Two motor-and-gear trains of a toy robot lie in a closed case, and this is its upper half, 100,000 a year. In mm from the middle of the axle, the case splits at z 0 through every shaft. The left train has a 20 × 15 × 25 motor at x 20.1 with its front at y 8.2; 2 mm gear pins at x 10.05, 0 and -12.65, centred at y 15.15, 20.85 and 32.4, and 14, 14 and 26 long; and an axle with journals of 5.6 at y 30.8 and 4 at y 48.3. The right train is the same, turned half round about z. The largest gear is 10.5 in radius, and a slipping clutch puts 31 N on the last mesh. A 35 × 45 circuit board goes on top with its underside at z 18.6 and holes at (14, 19) and (-14, -19). The lower half has screw posts of 4.8 that end at the split, at (22.5, 30) and (-22.5, -30); at (-22.5, 30) and (22.5, -30) screws go through its floor, whose inside is at z -11.2, into the body. The body's end walls, 49 to 50.5 out along the axle, have notches 9.1 wide for the case's outer bearings. Hair must stay out.

Every shaft lies in the split, so each seat is a half-round that the mould's core forms in one straight pull. I take PA6 because the axles and the clutch hubs run directly in the plastic.

The inside is 11.2 high, which leaves 0.7 over the largest gear. The outer walls are 1.1. The gear pins lie in supports at least 2.8 thick, in seats 0.6 longer than the pins, because standard pins may be 0.5 over length. Windows in the sides let the motor's tags out; their edges lean 3° where the mould's halves shut on each other.

Two sunk wells take the screws that join the halves, and two more the screws that go through into the body. Two screw posts and two thinner plain posts carry the board, so it needs no frame of its own.

The part in FreeCAD (millimetres):

```python
"""Gear case upper."""

import math
import FreeCAD as App
import Part
from FreeCAD import Vector

WALL = 1.5
DRAFT = 1
PIN_DRAFT = 0.6
SHUT_DRAFT = 3  # of windows and notches, beside which the mould's halves shut on each other
LEAD_IN = 0.3
PILOT_D, CLEAR_D, POST_D, WELL_D, TUBE_D = 1.9, 2.5, 4.8, 5, 7.6
SOCKET = 1  # a post enters its well so far
LEFT = Vector(0, 1, 0)
UP = Vector(0, 0, 1)
BOTH = (1, -1)


def slope(degrees):
    return math.tan(math.radians(degrees))


def section(points, z):
    return Part.makePolygon([Vector(x, y, z) for x, y in points + points[:1]])


def oblong(x0, x1, y0, y1, z, inset=0):
    x0, x1, y0, y1 = x0 + inset, x1 - inset, y0 + inset, y1 - inset
    return section([(x0, y0), (x1, y0), (x1, y1), (x0, y1)], z)


def prism(x0, x1, y0, y1, height, draft):
    """The oblong drawn up from the parting plane, narrowing by the draft."""
    return Part.makeLoft([oblong(x0, x1, y0, y1, 0), oblong(x0, x1, y0, y1, height, height * slope(draft))], True, True)


def keeled(x0, x1, y0, y1, reach, draft=DRAFT):
    """The oblong drawn both ways from the parting plane, where it is widest."""
    inset = reach * slope(draft)
    return Part.makeLoft([oblong(x0, x1, y0, y1, -reach, inset), oblong(x0, x1, y0, y1, 0), oblong(x0, x1, y0, y1, reach, inset)], True, True)


def turned(seat, outline, way=UP):
    """The outline (radius, height) revolved about the way through the seat."""
    wire = Part.makePolygon([Vector(r, 0, h) for r, h in outline + outline[:1]])
    body = Part.Face(wire).revolve(Vector(0, 0, 0), UP, 360)
    body.Placement = App.Placement(seat, App.Rotation(UP, way))
    return body


def rod(seat, d, start, end, draft=0, way=UP):
    """A round bar along the way that narrows from start to end by the draft."""
    return turned(seat, [(0, start), (d / 2, start), (d / 2 - abs(end - start) * slope(draft), end), (0, end)], way)


def pilot(seat, depth, grip=WALL):
    return turned(seat, [(0, -grip), (PILOT_D / 2 + LEAD_IN, -grip), (PILOT_D / 2, -grip - LEAD_IN), (PILOT_D / 2 - depth * slope(PIN_DRAFT), -grip - depth), (0, -grip - depth)])


def well(seat, length=50):
    """The tube that takes a screw down to its seat, with a socket for the post."""
    outer, mouth = TUBE_D / 2, -WALL - SOCKET
    floor = [(0, -WALL), (WELL_D / 2, -WALL), (WELL_D / 2 + 0.2, mouth), (outer, mouth)]
    return turned(seat, floor + [(outer + (length - mouth) * slope(PIN_DRAFT), length), (0, length)])


def well_bore(seat, length=50):
    return turned(seat, [(0, -WALL - 0.5), (CLEAR_D / 2, -WALL - 0.5), (CLEAR_D / 2, 0), (WELL_D / 2, 0), (WELL_D / 2 + length * slope(PIN_DRAFT), length), (0, length)])


BOARD_T = 1.6
MODULE = 0.5
LAST_MODULE = 0.6
PINION_TEETH = 10
WHEEL_TEETH = 30
OUTPUT_TEETH = 32
CENTRES = MODULE * (PINION_TEETH + WHEEL_TEETH) / 2 + 0.05
LAST_CENTRES = LAST_MODULE * (PINION_TEETH + OUTPUT_TEETH) / 2 + 0.05  # of the third stage too
GEAR_L = 10.5
THIRD_L = 21.6
END_PLAY = 0.2
RUNNING_FIT = 0.1
PIN_D, PIN_L, THIRD_PIN_L, PEDESTAL_T, PEDESTAL_W = 2, 14, 26, 2.8, 3.8
PIN_END_ROOM = 0.3  # at each end of a pin's seat: ISO 2338 lets these pins be 0.5 longer
GEARS = [(CENTRES, 9.9), (0, 15.6), (-LAST_CENTRES, 21.6)]  # x, and y of the wheel's boss, from the motor on
GEAR_LENGTHS, PIN_LENGTHS = (GEAR_L, GEAR_L, THIRD_L), (PIN_L, PIN_L, THIRD_PIN_L)
MOTOR_X = 2 * CENTRES
MOTOR_Y = 8.2
MOTOR_FLATS = 15
MOTOR_L = 25
MOTOR_NOSE = (6.15, 1.6)
MOTOR_TAIL = (10, 2)
TERMINAL_Y = 2.5 - MOTOR_L
TERMINAL_BLOCK = (1.2, 10, 4)
OUTPUT_Y = 35
OUTPUT_WEB = 3.2
DOG_H = 0.6
DOG_T = 1.6
DOG_HUB = 5.6
DOG_L = 4.8
DOG_Y = OUTPUT_Y - DOG_H - DOG_L
SPRING_L = 6.5
AXLE_D = 4
AXLE_COLLAR = (7.5, 1)
COLLAR_Y = OUTPUT_Y + OUTPUT_WEB + SPRING_L
CASE_X, CASE_Y, CASE_Z, CASE_WALL = MOTOR_X + MOTOR_FLATS / 2 + 0.2, 35.4, 11.2, 1.1  # inside
CRADLE_T = 1.3  # of the walls that carry the motors and the dogs
CLUTCH_BAY, CLUTCH_END = (-17.2, 11), GEARS[2][1] + THIRD_L + END_PLAY  # the case steps out round the last stage
NOSE_D, NOSE_ROOT, NOSE_END = 9, 10.8, 50.7
CASE_SCREW = (22.5, 30)
CASE_SEATS = [Vector(way * CASE_SCREW[0], way * CASE_SCREW[1], WALL) for way in BOTH]
MOUNT_SEATS = [Vector(-way * CASE_SCREW[0], way * CASE_SCREW[1], WALL - CASE_Z) for way in BOTH]
BOARD_Z = 18.6
BOARD_HOLE = (14, 19)
BOARD_PEG = (-9, 20.5)
BOARD_SEATS = [Vector(way * BOARD_HOLE[0], way * BOARD_HOLE[1], BOARD_Z + BOARD_T) for way in BOTH]


def both_trains(features):
    return features + [feature.rotated(Vector(0, 0, 0), UP, 180) for feature in features]


def case_outline(z, grow):
    near, far = CLUTCH_BAY[0] - grow, CLUTCH_BAY[1] + grow
    x, y, clutch_end = CASE_X + grow, CASE_Y + grow, CLUTCH_END + grow
    end = [(x, y), (far, y), (far, clutch_end), (near, clutch_end), (near, y), (-x, y)]
    return section(end + [(-u, -v) for u, v in end], z)


def case_box(inset):
    height, grow = CASE_Z + CASE_WALL - inset, CASE_WALL - inset
    return Part.makeLoft([case_outline(0, grow), case_outline(height, grow - height * slope(DRAFT))], True, True)


def pedestal(x0, x1, y0, y1):
    return prism(x0, x1, y0, y1, CASE_Z + 0.5, -PIN_DRAFT)


def axle_seat():
    """The outer bearing, with the thrust face of the axle's collar."""
    thrust, bore, relief = COLLAR_Y + AXLE_COLLAR[1] + END_PLAY, (AXLE_D + RUNNING_FIT) / 2, AXLE_COLLAR[0] / 2 + 0.3
    return turned(Vector(0, 0, 0), [(0, CLUTCH_END - 1), (relief, CLUTCH_END - 1), (relief, thrust - 0.1), (bore, thrust), (bore, NOSE_END + 1), (0, NOSE_END + 1)], LEFT)


def terminal_window():
    """The motor's tags stand out through the case's side."""
    _, width, length = TERMINAL_BLOCK
    middle = MOTOR_Y + TERMINAL_Y
    return keeled(CASE_X - 1, CASE_X + 3, middle - length / 2 - 0.5, middle + length / 2 + 1.2, width / 2 + 1, SHUT_DRAFT)


def case_bores():
    """Seats of motor, pins and axle, half in each half of the case."""
    journal = rod(Vector(0, DOG_Y, 0), DOG_HUB + RUNNING_FIT, -0.6, DOG_L, way=LEFT)
    pins = [rod(Vector(x, y + length / 2, 0), PIN_D + 0.02, -pin / 2 - PIN_END_ROOM, pin / 2 + PIN_END_ROOM, way=LEFT)
            for (x, y), length, pin in zip(GEARS, GEAR_LENGTHS, PIN_LENGTHS)]
    motor = [rod(Vector(MOTOR_X, MOTOR_Y, 0), d + 0.06, start, start + 3, way=LEFT)
             for d, start in ((MOTOR_NOSE[0], -0.5), (MOTOR_TAIL[0], -MOTOR_L - 2.5))]
    return both_trains([axle_seat(), journal, *pins, *motor, terminal_window()])


def case_half(bosses, holes):
    cheek, tail, flank = MOTOR_X - MOTOR_FLATS / 2 - 0.2, MOTOR_Y - MOTOR_L, PEDESTAL_W / 2
    walls = [
        pedestal(cheek - 1, CASE_X + 1, MOTOR_Y + 0.15, MOTOR_Y + CRADLE_T),
        pedestal(cheek - 1, CASE_X + 1, tail - CRADLE_T, tail - 0.15),
        pedestal(cheek - 1.2, cheek, tail - 1, MOTOR_Y + 1),
        pedestal(-DOG_HUB / 2 - CRADLE_T, DOG_HUB / 2 + CRADLE_T, DOG_Y - 0.6, DOG_Y + DOG_L - DOG_T - 0.7),
    ]
    for x, y in GEARS[:2]:
        walls += [pedestal(x - flank, x + flank, start, start + PEDESTAL_T) for start in (y - END_PLAY - PEDESTAL_T, y + GEAR_L + END_PLAY)]
    last_x, last_y = GEARS[2]
    walls.append(pedestal(last_x - flank, last_x + flank, -tail + 1, last_y - END_PLAY))
    pad = prism(last_x - flank, last_x + flank, CLUTCH_END + 0.5, CLUTCH_END + PEDESTAL_T + 0.4, 3, 5)
    root = CLUTCH_END + 0.5
    nose = turned(Vector(0, 0, 0), [(0, root), (NOSE_ROOT / 2, root), (NOSE_ROOT / 2 - 0.1, root + 2.7), (NOSE_D / 2, root + 3.7), (NOSE_D / 2, NOSE_END + 1), (0, NOSE_END + 1)], LEFT)
    nose = nose.common(prism(-9, 9, 0, NOSE_END, 6, DRAFT))
    room = case_box(CASE_WALL).cut(both_trains(walls)).removeSplitter()
    half = case_box(0).multiFuse(both_trains([nose, pad])).removeSplitter()
    half = half.cut(room).removeSplitter()
    half = half.multiFuse(bosses).removeSplitter()
    return half.cut(case_bores() + holes).removeSplitter()


def make_gear_case_upper():
    top = CASE_Z + CASE_WALL
    bosses = [well(seat, top - seat.z) for seat in CASE_SEATS] + [rod(seat, TUBE_D, -WALL, top - seat.z, -PIN_DRAFT) for seat in MOUNT_SEATS]
    bosses += both_trains([rod(Vector(*place, BOARD_Z), d, 0, top - 0.5 - BOARD_Z, -DRAFT) for place, d in ((BOARD_HOLE, POST_D), (BOARD_PEG, 2.4))])
    holes = [well_bore(seat, 25) for seat in CASE_SEATS + MOUNT_SEATS] + [pilot(seat, BOARD_Z - top + 0.5, BOARD_T) for seat in BOARD_SEATS]
    return case_half(bosses, holes)


result = make_gear_case_upper()
Part.show(result)
```
